- Bridges the open top of a forked carriage on a vertical slide and keeps its two arms in line.
- Datum: centre line of the slide, at the top edge of the plate mounted below; z up.
- Arms behind: x 26 to 48 on both sides, z -10 to 57, front faces in one plane. M4 threads at x ±42, z 49, and at x ±34, z 7.5.
- At the top of the travel a fixed motor's corner stands between the arms, 3.2 mm behind their front plane.
- No cutting force passes through this part.
- It is in the operator's view and reach, so it must have no sharp front edges.
- One is needed yearly.

Two arms, each 22 mm wide, could spread or twist separately. A flat plate screwed across both ties them together. It is milled from 6061-T6 and anodised grey, 96 x 57 x 8 mm, so it covers the arms to their outer edges and tops.

The back stays plain. Anything standing out there by more than 3.2 mm would hit the motor's corner at the top of the travel.

Four M4 screws hold it, two to an arm. They are 41.5 mm apart in height, which resists twisting. Their heads sink 4.4 mm into the front, with 3.6 mm of plate left under them.

The front edges have a 0.8 mm chamfer. Four level lines, 0.2 mm deep, cross the front.

The part in build123d (millimetres):

```python
"""Upper Z plate, drawn lying on its back: y here is the brief's z, and the front is at z = 8.
The heights in the constants count from the bench, 265 below the brief's datum."""

from build123d import *

UP = (0, 0, 1)
SIDES = (-1, 1)
CLEAR = {2: 2.4, 2.5: 2.9, 3: 3.4, 4: 4.5, 5: 5.5, 6: 6.6, 8: 9}
COUNTERBORE = {2.5: 5, 3: 6, 4: 8, 5: 10, 6: 11, 8: 15}
Z_PLATE_T = 8
Z_PLATE_HALF = 48
Z_PLATE_Z = (155, 265, 322)
UPPER_SCREWS, WITNESS_LINES, WITNESS_DEPTH = [(42, 314), (34, 272.5)], (277.5, 288.5, 300.5, 312.5), 0.2
LOWER_SCREWS = [(30, 161), (30, 179)]


def span(half, middle=0):
    return middle - half, middle + half


def seat(point, way=UP):
    """The place of a screw whose head faces that way."""
    return Plane(point, z_dir=way).location


def slab(x, y, z, r=0, mode=Mode.ADD, on=Plane.XY):
    """A rectangle x by y, with corners of radius r, extruded from z[0] to z[1]."""
    with BuildSketch(on.offset(z[0])) as outline:
        with Locations(((x[0] + x[1]) / 2, (y[0] + y[1]) / 2)):
            if r:
                RectangleRounded(x[1] - x[0], y[1] - y[0], r)
            else:
                Rectangle(x[1] - x[0], y[1] - y[0])
    extrude(outline.sketch, amount=z[1] - z[0], dir=on.z_dir, mode=mode)


def prism(corners, z, mode=Mode.ADD, on=Plane.XY):
    """A polygon extruded from z[0] to z[1]; a corner's third number rounds it."""
    with BuildSketch(on.offset(z[0])) as outline:
        Polygon(*[c[:2] for c in corners], align=None)
        for c in corners:
            if len(c) == 3:
                fillet(outline.vertices().sort_by_distance((*c[:2], 0))[0], c[2])
    extrude(outline.sketch, amount=z[1] - z[0], dir=on.z_dir, mode=mode)


def turned(profile, mode=Mode.ADD):
    """A closed profile of (diameter, z), revolved about z."""
    with BuildSketch(Plane.XZ) as half:
        Polygon(*[(d / 2, z) for d, z in profile], align=None)
    return revolve(half.sketch, Axis.Z, mode=mode)


def holes(steps, points, face=UP):
    """Holes of (diameter, depth) steps, at points of a face that looks that way."""
    profile = [(0, 0), *[(d, -depth) for d, depth in steps]]
    cutter = turned(profile + ([(0, profile[-1][1])] if steps[-1][0] else []), Mode.PRIVATE)
    with Locations(*[seat(p, face) for p in points]):
        add(cutter, mode=Mode.SUBTRACT)


def counterbored(m, sink, depth, d=None):
    return [(COUNTERBORE[m], 0), (COUNTERBORE[m], sink), (d or CLEAR[m], sink), (d or CLEAR[m], depth)]


def v_line(across, z, depth, ends, on=Plane.YZ):
    """A 90 degree line square to an upright plane, cut into a face at height z."""
    prism([(across - depth, z), (across, z - depth), (across + depth, z)], ends, Mode.SUBTRACT, on)


UPPER_HOLES, LOWER_HOLES = ([(s * x, z) for x, z in screws for s in SIDES] for screws in (UPPER_SCREWS, LOWER_SCREWS))
SINK = {3: 3.3, 4: 4.4, 5: 5.4}  # depth of a counterbore that hides its head

t, foot = Z_PLATE_T, Z_PLATE_Z[1]
with BuildPart() as part:
    slab(span(Z_PLATE_HALF), (0, Z_PLATE_Z[2] - foot), (0, t))
    chamfer(part.edges().group_by(Axis.Z)[-1], 0.8)
    for z in WITNESS_LINES:
        v_line(z - foot, t, WITNESS_DEPTH, span(Z_PLATE_HALF))
    holes(counterbored(4, SINK[4], t), [(x, z - foot, t) for x, z in UPPER_HOLES])

result = part.part
```
